- One pole of a robot's charging contact: a dock's spring contact presses on it.
- Datum: middle of the bar's seat in an insulating block.
- Seat: 120.6 mm wide, 10.6 mm high and 6 mm deep, with a second one 30 mm above or below.
- Two M4 screws come from behind, 45 mm to each side, and reach up to 5 mm past the seat's floor. Current comes in through a metal sleeve round one of them, which presses on the bar's back.
- The dock's contact is 20 mm wide and may land 40 mm off-centre. It must meet metal before it meets the block.
- 10 A at 29.2 V, several dockings a day, wiped with disinfectant.
- Yearly need: 200.

The contact can land anywhere within 50 mm of the middle, half its own width included. A bar 120 mm long fills its seat, and its flat face, 119 mm between the broken edges, covers that with 9.5 mm to spare at each end.

Brass conducts well, cuts freely and takes nickel. The plating keeps the face bright under disinfectant and the rubbing of the dock. Current doesn't set the section: 10 A through 12 × 10 mm is under 0.1 A/mm².

The 12 mm depth comes from the seat and the threads. Six millimetres lie in the block and six stand proud, so the dock touches metal first. The two M4 threads are 6 mm deep, and their drill points end 9.8 mm in, which leaves 2.2 mm of solid brass under the contact face. No screw shows in front, so none can catch the dock's spring.

Flat bar needs only sawing, two tapped holes, broken edges and plating. The sawn ends stand 6 mm proud of the block, where a hand wipes them with disinfectant, and sharp edges there could cut it. So every edge outside the block is broken by 0.5 mm before the bar is plated.

The model, in CadQuery:

```python
"""Charging bar."""

import math
import cadquery as cq

LEFT, RIGHT = -1, 1
SIDES = (LEFT, RIGHT)
EX = cq.Vector(1, 0, 0)
X_REAR = 275
CONTACT_BAR = (12, 120, 10)
CONTACT_Z = (170, 200)


def tan(degrees):
    return math.tan(math.radians(degrees))


def turned(*profile):
    """A piece turned about z from its profile (radius, z)."""
    return cq.Workplane("XZ").polyline(profile).close().revolve(360, (0, 0, 0), (0, 1, 0))


def blind(d, depth, face, way):
    """Profile of a drilled and tapped hole in the end face at z = face, from its mouth to its point; way is +1 or -1 along z."""
    core = {3: 2.5, 4: 3.3, 5: 4.2, 6: 5, 8: 6.8}[d]
    thread, drilled = face + way * depth, face + way * (depth + 4 * (d - core))
    return [(d / 2, face), (d / 2, thread), (core / 2, thread), (core / 2, drilled), (0, drilled + way * core / 2 / tan(59))]


def both(points, way):
    """Screw places given on the right side, for the left and then the right."""
    return [(cq.Vector(x, s * y, z), cq.Vector(way.x, s * way.y, way.z)) for s in SIDES for x, y, z in points]


BAR_SCREWS = both([(X_REAR - 1, 45, z) for z in CONTACT_Z], EX)

bar = (
    cq.Workplane("XY")
    .box(*CONTACT_BAR, centered=(False, True, True))
    .edges("|X or >X")
    .chamfer(0.5)  # all but the back's four, which lie in the block: a hand wipes the rest
)
screw_hole = turned((0, 0), *blind(4, 6, 0, 1)).rotate((0, 0, 0), (0, 1, 0), 90)
for p, _ in BAR_SCREWS[::2]:
    bar = bar.cut(screw_hole.translate((0, p.y, 0)))

result = bar
```
